- Axle of a geared joint in a robot finger. It turns with the driven gear, and in some joints it must go in from the gear side after the joint is assembled.
- Datum: meeting point of the two gear axes; distances along the shaft.
- Gear side: bush bored 4 mm, from 9 to 11 mm out. Gear hub bored 3 mm, its end face at 8.4 mm; an M1.6 set screw in the hub at 7 mm.
- Far side: bush bored 2.5 mm, from 7 to 9 mm out. In some joints a plain arm bored 3 mm lies at 4.4 to 6.4 mm. In others there is no arm, and a 2.5 x 5 mm shim about 0.5 mm thick must be held with its outer face at 6.6 mm.
- Tooth force: 48 N in use, 98 N at worst, 4.2 mm out on the gear side.
- 50 a year.

Since it enters from one side, the shaft steps down as it goes: 4, 3 and 2.5 mm nominal, each 0.03 mm under for running play. It is turned from 303 stainless, which cuts cleanly and needs no plating that would alter the fits. All three diameters and both shoulders come from one chucking, so they run true.

The head's square shoulder stops on the hub's end face, which sets the depth without measuring. The far shoulder, at 6.1 mm, bears the shim where there is no arm. A small undercut lets the shim lie flat.

The set screw bears in a groove 0.2 mm deep that runs all the way round, so the shaft can go in at any turn, and a burr there can't jam it in the hub.

At 98 N the gear-side bush takes 66 N. Over 5.8 mm that is 385 N mm, or 150 MPa in the 2.97 mm body; in normal use it is half that.

The model, in CadQuery:

```python
"""Cross shaft."""

import cadquery as cq

ARM_IN = 5.6
ARM_OUT = 8.4
IDLE_OUT = 6.4
CHEEK_L = 9
CHEEK_R = 7
CHEEK_T = 2
LOCK_AT = (ARM_IN + ARM_OUT) / 2        # set screw through arm and gear hub
SHAFT_D, RUN_PLAY = 3, 0.03
SHAFT_HEAD_D, SHAFT_END_D = 4, 2.5      # journals on the gear side and at the far end; each step is a square shoulder
RELIEF_DEPTH, RELIEF_W = 0.1, 0.3       # undercut at the end shoulder, so that a shim lies flat on it
NECK_DEPTH, NECK_W = 0.2, 1.3           # groove all round the shaft for the set screw's tip
END_SHIM = (SHAFT_END_D, 5, 0.2)        # behind the plain arm of a knuckle or the swing
TIP_SHIM = (SHAFT_END_D, 5, 0.5)        # on the end shoulder of a fingertip's shaft
SHAFT_STOP = IDLE_OUT + END_SHIM[2] - TIP_SHIM[2]   # the end shoulder; in a knuckle it lies inside the plain arm and bears nothing
LEAD_IN = 0.3

SHAFT_ENDS = (-CHEEK_L - CHEEK_T, CHEEK_R + CHEEK_T)


def shaft_outline():
    """(radius, z) from the small end back. The head's shoulder stops on the end face of the gear's hub. The end shoulder bears a fingertip's shim,
    which runs on the flange of the end bush and is the tip's stop toward its pinion."""
    end, body, head = ((d - RUN_PLAY) / 2 for d in (SHAFT_END_D, SHAFT_D, SHAFT_HEAD_D))
    back, front = SHAFT_ENDS
    relief, neck = end - RELIEF_DEPTH, NECK_W / 2
    return [(end - LEAD_IN, front), (end, front - LEAD_IN), (end, SHAFT_STOP + RELIEF_W), (relief, SHAFT_STOP + RELIEF_W / 2), (relief, SHAFT_STOP), (body, SHAFT_STOP),
            (body, neck + NECK_DEPTH - LOCK_AT), (body - NECK_DEPTH, neck - LOCK_AT), (body - NECK_DEPTH, -neck - LOCK_AT), (body, -neck - NECK_DEPTH - LOCK_AT),
            (body, -ARM_OUT), (head, -ARM_OUT), (head, back + LEAD_IN), (head - LEAD_IN, back)]


shaft = (
    cq.Workplane("XZ")
    .polyline([(0, SHAFT_ENDS[1]), *shaft_outline(), (0, SHAFT_ENDS[0])])
    .close()
    .revolve(360, (0, 0, 0), (0, 1, 0))
)

result = shaft
```
